Close the gearbox that drives a floor robot's brush roller, and keep its gears in place.

Datum: roller axis; z from the case's roller-side face outward, x to the robot's tail, y up. The case's rim is at z 12.2. It follows a band round circles of radius 15.7 at (0, 0), 20 at (-13.8, 9.6), 14.5 at (-32.1, 22.5), and 3.8 at three 2.9 mm screws: (27.5, 0), (-35, 0), (-20, 32).

Inside:
- output gear on the axis, top at z 7, with a flat rim between radii 9.5 and 11.5
- step gear at (-13.8, 9.6), top at z 11.5, on a 2 mm pin that ends at z 17
- motor pinion at (-32.1, 22.5), top at z 11.9, with a gate stub up to 0.5 mm high

A wheel housing stands at z 21.5. The user may push the roller in with 30 N, and stall puts 16 N on the teeth. Dusty, greased. 50,000 a year.

Two things load this cover: the pin's end and a user pushing the roller home. Glass-filled nylon keeps the pin in line. I mould a flat 2 mm plate to the case's outline, with three 3.2 mm screw holes.

The pin ends beyond the plate, so a 5.2 mm boss rises 4.3 mm outside to take it. That leaves 0.3 mm of end play, a 1.2 mm skin and 3 mm to the wheel housing. On the inside the boss drops 0.4 mm, which stops the step gear with 0.3 mm of play.

A 3.6 mm post, 4.9 mm long, ends 0.3 mm above the output gear's rim. It stands 10.3 mm from the axis, opposite the step gear. When the roller is pushed in, the gear meets this post instead of sliding out of its bearings: about 6 mm² of its tip meets the rim, so 30 N gives about 5 MPa.

A shallow 0.5 mm dish gives the pinion's gate stub 0.8 mm in all.

The part in CadQuery (millimetres):

```python
"""Roller cover."""

from math import acos, atan2, copysign, cos, degrees, dist, radians, sin, tan
import cadquery as cq

DRAFT = 1
GATE_ROOM = 0.8  # over the stub of a gate, which stands up to 0.5 mm proud
CLEAR = 3.2
MODULE = 0.7
PINION, WHEEL, SOCKET_TEETH, ROLLER_PINION = 12, 48, 36, 16
LAST_STAGE, ROLLER_STAGE = (MODULE * teeth / 2 for teeth in (PINION + SOCKET_TEETH, ROLLER_PINION + WHEEL))
CASE_T = 2
ROLLER_CASE_H = 12.2
OUTPUT_Z = (2.8, 7)
STEP_Z = 2.3
STEP_H = 9.2
LOBE = 20
PIN_D, PIN_L, ROLLER_PIN_Z, END_PLAY = 2, 16, 1, 0.3
THRUST_R = 10.3
ROLLER_FAN = 145
ROLLER_STEP, ROLLER_MOTOR = ((d * cos(radians(ROLLER_FAN)), d * sin(radians(ROLLER_FAN))) for d in (LAST_STAGE, LAST_STAGE + ROLLER_STAGE))
ROLLER_POSTS = [(27.5, 0), (-35, 0), (-20, 32)]
ROLLER_LOBES = [(0, 0, 15.7), (*ROLLER_STEP, LOBE), (*ROLLER_MOTOR, 14.5), *[(*p, 3.8) for p in ROLLER_POSTS]]


def hull(lobes, z=0):
    """The outline of a band laid round circles (x, y, radius)."""
    outmost = [max(lobes, key=lambda c: c[0] * cos(radians(a)) + c[1] * sin(radians(a)) + c[2]) for a in range(360)]
    ring = [c for c, before in zip(outmost, outmost[-1:] + outmost) if c != before]
    pairs = list(zip(ring, ring[1:] + ring[:1]))
    normals = [degrees(atan2(b[1] - a[1], b[0] - a[0]) - acos((a[2] - b[2]) / dist(a[:2], b[:2]))) for a, b in pairs]
    outline = cq.Workplane("XY", origin=(0, 0, z)).moveTo(*polar(ring[0][2], normals[-1], ring[0]))
    for (a, b), start, end in zip(pairs, normals[-1:] + normals, normals):
        middle = start + (end - start) % 360 / 2
        outline = outline.threePointArc(polar(a[2], middle, a), polar(a[2], end, a)).lineTo(*polar(b[2], end, b))
    return outline.close()


def polar(r, angle, about=(0, 0)):
    return about[0] + r * cos(radians(angle)), about[1] + r * sin(radians(angle))


def drafted(at, d, z, height, draft=DRAFT):
    """A round post from z (downward if the height is negative), narrowing as it goes."""
    end_r = d / 2 - abs(height) * tan(radians(draft))
    cone = cq.Solid.makeCone(d / 2, end_r, abs(height), cq.Vector(*at, z), cq.Vector(0, 0, copysign(1, height)))
    return cq.Workplane(obj=cone)


SEAT_Z = STEP_Z + STEP_H + END_PLAY
HOLE_END = ROLLER_PIN_Z + PIN_L + END_PLAY
TOP = ROLLER_CASE_H + CASE_T

cover = hull(ROLLER_LOBES, ROLLER_CASE_H).extrude(CASE_T)

# A boss from the cover to the gear that it bears, with the pin's blind hole
seat = cq.Workplane("XY", origin=(*ROLLER_STEP, SEAT_Z))
cover = (
    cover.union(drafted(ROLLER_STEP, 5.2, TOP, HOLE_END + 1.2 - TOP))
    .union(seat.circle(5.2 / 2).extrude(ROLLER_CASE_H - SEAT_Z))
    .cut(seat.circle((PIN_D + 0.02) / 2).extrude(HOLE_END - SEAT_Z))
    # A chamfer at the bore's mouth
    .cut(drafted(ROLLER_STEP, PIN_D + 1.6 * 0.3, SEAT_Z, 0.3 * 1.2, 40))
)

# Keeps a socket gear and its bearings from being pushed in
cover = cover.union(drafted(polar(THRUST_R, ROLLER_FAN + 180), 3.6, ROLLER_CASE_H, OUTPUT_Z[1] + END_PLAY - ROLLER_CASE_H))

# Room for the stub of the motor pinion's gate
cover = cover.cut(drafted(ROLLER_MOTOR, 9, ROLLER_CASE_H, GATE_ROOM - END_PLAY, 45))

posts = cq.Workplane("XY", origin=(0, 0, ROLLER_CASE_H)).pushPoints(ROLLER_POSTS).circle(CLEAR / 2).extrude(CASE_T)
result = cover.cut(posts)
```
